Two cameras look down through a hull's floor, 120 mm apart, clamped between two side rails. This part stands between them and carries the whole set, about 0.5 kg, on the floor. The set is lifted out and put back during service and must return to the same place, one way round only.

Datum: floor pad, midway between the lenses, x along the baseline. The pad has 4 mm dowels standing 4 mm high at (-26, 0) and (26, 4), and M4 threads at (±26, ±13) for cap screws with 7 mm heads. The rails bear on faces at y = ±20 and are held by M3 screws at x = ±12, z = 43, which reach in 5.2 mm. Each rail also has a saddle, 32.1 mm wide, that rests at z = 52. Lenses take up everything beyond x = ±43. Under the datum the pad has an opening, 30 mm along x and 50 mm along y, and a sensor lead rises from it at y = -22. Dry air, 5 a year.

Position matters more than strength here, so I mill the bracket from one block of 6061-T6, with the foot, one rail face and that face's threads cut in the same set-up.

The column is 32 mm wide, 40 mm thick and 52 mm high: it fills the saddles with 0.1 mm play, meets both rails and gives them a top to rest on. Its M3 threads are blind, 6.8 mm deep. The foot is 64 x 40 x 6 mm. It bridges the opening and bears on 17 mm of pad at each end. It stays 11 mm short of the lenses and leaves the sensor lead free.

Holes of 4.1 mm slide over the dowels. Turned end for end, the offset dowel misses its hole by 4 mm, so the set can't go in reversed. The 5.5 mm fillets where column meets foot stop 1 mm short of the screw heads. A 22 x 30 mm window through the column saves about 70 g.

The part in OpenSCAD (millimetres):

```openscad
// Camera bracket.

$fn = 96;

DECK = 10;
PANE_T = 8;
PANE_GAP = 0.1;
CAMERA_W = 40;
MOUNT_RING_H = 5;
LENS_L = 41;
LENS_GAP = 2;  // from the lens to the tub's underside
RAIL_PITCH = 8;
RAIL_ROW = 5;

// camera bracket
FOOT_L = 64;
FOOT_T = 6;
COLUMN_L = 32;
COLUMN_H = 52;
COLUMN_R = 4;
BRACKET_R = 5.5;
BRACKET_WINDOW = [22, 30];
BRACKET_WINDOW_Z = 23;
FOOT_SCREW_X = 26;
FOOT_SCREW_Y = 13;
DOWEL_SHIFT = 4;  // one dowel stands off the middle, so that the camera unit goes on one way only
DOWEL_PASS_D = 4.1;

M3 = 3;
M3_TAP_DRILL = 2.5;
M4_CLEARANCE = 4.5;
M3_BLIND = 6.8;
M3_DRILLED = 7.6;
DRILL_POINT = 140;

TUB_Z = PANE_T + PANE_GAP;
DECK_Z = TUB_Z + DECK;
CAMERA_Z = TUB_Z + LENS_GAP + LENS_L + MOUNT_RING_H;

DOWELS = [[-FOOT_SCREW_X, 0], [FOOT_SCREW_X, DOWEL_SHIFT]];
COLUMN_SCREW_X = 3 * RAIL_PITCH / 2;
COLUMN_SCREW_Z = CAMERA_Z + RAIL_ROW - DECK_Z;

eps = 0.01;


// A blind hole down from z = 0, in steps of [diameter, depth], ending in the drill's point.
module drilled(steps) {
    last = steps[len(steps) - 1];
    rotate_extrude()
        polygon([
            [0, eps],
            for (i = [0 : len(steps) - 1])
                each [
                    [steps[i][0] / 2, i == 0 ? eps : -steps[i - 1][1]],
                    [steps[i][0] / 2, -steps[i][1]]
                ],
            [0, -last[1] - last[0] / 2 / tan(DRILL_POINT / 2)]
        ]);
}

module tapped_m3() {
    drilled([[M3, M3_BLIND], [M3_TAP_DRILL, M3_DRILLED]]);
}

module foot_hole(d) {
    translate([0, 0, -eps])
        cylinder(d = d, h = FOOT_T + 2 * eps);
}

module column() {
    hull() {
        translate([-COLUMN_L / 2, 0])
            square([COLUMN_L, COLUMN_H - COLUMN_R]);
        for (side = [-1, 1])
            translate([side * (COLUMN_L / 2 - COLUMN_R), COLUMN_H - COLUMN_R])
                circle(COLUMN_R);
    }
}

// The inner fillets between the foot and the column.
module root() {
    difference() {
        translate([-COLUMN_L / 2 - BRACKET_R, 0])
            square([COLUMN_L + 2 * BRACKET_R, FOOT_T + BRACKET_R]);
        for (side = [-1, 1])
            translate([side * (COLUMN_L / 2 + BRACKET_R), FOOT_T + BRACKET_R])
                circle(BRACKET_R);
    }
}

module profile() {
    difference() {
        union() {
            translate([-FOOT_L / 2, 0])
                square([FOOT_L, FOOT_T]);
            column();
            root();
        }
        translate([0, BRACKET_WINDOW_Z])
            offset(r = BRACKET_R)
                square([BRACKET_WINDOW[0] - 2 * BRACKET_R, BRACKET_WINDOW[1] - 2 * BRACKET_R], center = true);
    }
}

module bracket() {
    difference() {
        rotate([90, 0, 0])
            linear_extrude(height = CAMERA_W, center = true)
                profile();

        for (x = [-FOOT_SCREW_X, FOOT_SCREW_X], y = [-FOOT_SCREW_Y, FOOT_SCREW_Y])
            translate([x, y, 0])
                foot_hole(M4_CLEARANCE);

        for (p = DOWELS)
            translate([p[0], p[1], 0])
                foot_hole(DOWEL_PASS_D);

        for (x = [-COLUMN_SCREW_X, COLUMN_SCREW_X], side = [-1, 1])
            translate([x, side * CAMERA_W / 2, COLUMN_SCREW_Z])
                rotate([-90 * side, 0, 0])
                    tapped_m3();
    }
}

bracket();
```
